The hollow base of a painting robot is flushed with air to keep solvent vapour out. This part closes it from below.

- The base has a round recess in its underside, 432 mm in diameter and 6 mm deep. The opening to be closed is 392 mm in diameter.
- In the recess are 24 M5 threads, 11 mm deep, evenly spaced on a 414 mm circle.
- A solid nitrile gasket, squeezed to 1.25 mm, lies between. It reaches from 396 to 430 mm in diameter and must be pressed evenly all round.
- The base stands flat on the floor, so nothing may project from the recess.
- Inside pressure is 5 mbar. The floor may be wet with water or solvent.
- 300 a year.

The air pushes with only 500 Pa × 0.123 m² = 62 N, so sealing sets the thickness. The gasket takes 1.25 mm of the 6 mm recess. A 4 mm plate leaves 0.75 mm to the floor and is the thickest common sheet that fits.

I choose steel because it is three times as stiff as aluminium, and the plate must press solid rubber between screws 54 mm apart. The screws run along the middle of the gasket, so they don't tip the plate over its edge.

No raised head fits in 0.75 mm. The holes are therefore countersunk to 11.2 mm, which uses 2.9 mm of the thickness and leaves a short cylinder below. The disc is 430 mm across, 1 mm clear of the recess all round. It is laser cut, countersunk in a jig and powder coated against the wet floor.

The part in CadQuery (millimetres):

```python
"""Floor plate, drawn upside down: z = 0 is the face on the gasket, and the countersunk face at z = 4 looks down to the floor."""

import cadquery as cq

CLEARANCE = {3: 3.4, 4: 4.5, 5: 5.5, 6: 6.6, 8: 9, 10: 11, 12: 13.5, 20: 22}
SUNK_HEAD = 2.24

FLOOR_PLATE = 430
FLOOR_PLATE_THICKNESS = 4

result = (
    cq.Workplane("XY")
    .circle(FLOOR_PLATE / 2)
    .extrude(FLOOR_PLATE_THICKNESS)
    .faces(">Z")
    .workplane()
    .polarArray(414 / 2, 0, 360, 24)
    .cskHole(CLEARANCE[5], round(SUNK_HEAD * 5 + 0.02, 2), 90)
)
```
